- Guides the moving stem of a vacuum interrupter and keeps it from turning, because twist would ruin the bellows around it.
- Datum: outer face of the interrupter's lower end cap, and the stem's axis. Up is into the interrupter.
- Stem: 25.9 mm round, with a flat 10 mm from its axis. It moves 11 mm; the flat ends 35 mm up when closed, 24 mm when open.
- End cap: 1.5 mm thick, 34 mm hole. Its outer face is flat to 68 mm across.
- Bellows: 34 mm inside, from the cap upward. It must not be touched.
- Below: epoxy is cast against guide and cap, near 130 °C, and must hold the guide. A chamber for other parts starts 5 mm down.
- 10,000 operations, dry, on the air side.
- 3,600 a year.

The bore needs a D shape to hold the stem by its flat, and 3,600 a year pay for a mould. PPS with glass fibre keeps its shape while epoxy cures around it near 130 °C.

The tube reaches 20 mm up. With the breaker open the stem's flat ends at 24 mm, so the guide never runs off it. Its wall is about 2.7 mm and its outside 32 mm, which leaves 1 mm to the bellows all round.

The bore has 0.6 degrees of draft. Play round the stem falls from 0.35 mm at the bottom to 0.11 mm at the top, and at the flat to 0.06 mm, so the upper end does the guiding.

A low 33.8 mm boss centres the guide in the cap's hole. The flange under it is 66 mm across, to stay on the flat of the cap, and 3 mm thick, which leaves 2 mm of epoxy below to hold it. Two flats on its rim, 62 mm apart, keep it from turning in the resin.

The part in build123d (millimetres):

```python
"""Stem guide."""

from build123d import *

ZERO = Vector(0, 0)
DRAFT = 0.6  # degrees, on mouldings
CAP_T = 1.5
CAP_HOLE = 34
GUIDE_D, GUIDE_T, GUIDE_L = 66, 3, 20
STEM_D = 26
STEM_FLAT_X = -10


def panel(x0, x1, y0, y1, radius=0):
    with BuildSketch() as sketch:
        with Locations(((x0 + x1) / 2, (y0 + y1) / 2)):
            RectangleRounded(x1 - x0, y1 - y0, radius) if radius else Rectangle(x1 - x0, y1 - y0)
    return sketch.sketch


def rounds(diameter, places):
    with BuildSketch() as sketch:
        with Locations(*places):
            Circle(diameter / 2)
    return sketch.sketch


def level(z):
    return Plane.XY.offset(z)


CUT = Mode.SUBTRACT


def guide_flange():
    """The stem guide's rim is cast into the pole, where two flats keep it from turning."""
    with BuildSketch() as sketch:
        Circle(GUIDE_D / 2)
        Rectangle(GUIDE_D, GUIDE_D - 4, mode=Mode.INTERSECT)
    return sketch.sketch


def round_stem(more):
    """The moving stem's section with its flat, larger all round."""
    with BuildSketch() as sketch:
        Circle(STEM_D / 2 + more)
        add(panel(-STEM_D, STEM_FLAT_X - more, -STEM_D, STEM_D), mode=CUT)
    return sketch.sketch


with BuildPart() as guide:
    extrude(guide_flange(), -GUIDE_T)
    extrude(rounds(CAP_HOLE - 0.2, [ZERO]) & round_stem(4), CAP_T)
    extrude(round_stem(GUIDE_T), GUIDE_L, taper=DRAFT)
    extrude(level(-GUIDE_T) * round_stem(0.3), GUIDE_T + GUIDE_L, taper=DRAFT, mode=CUT)

result = guide.part
```
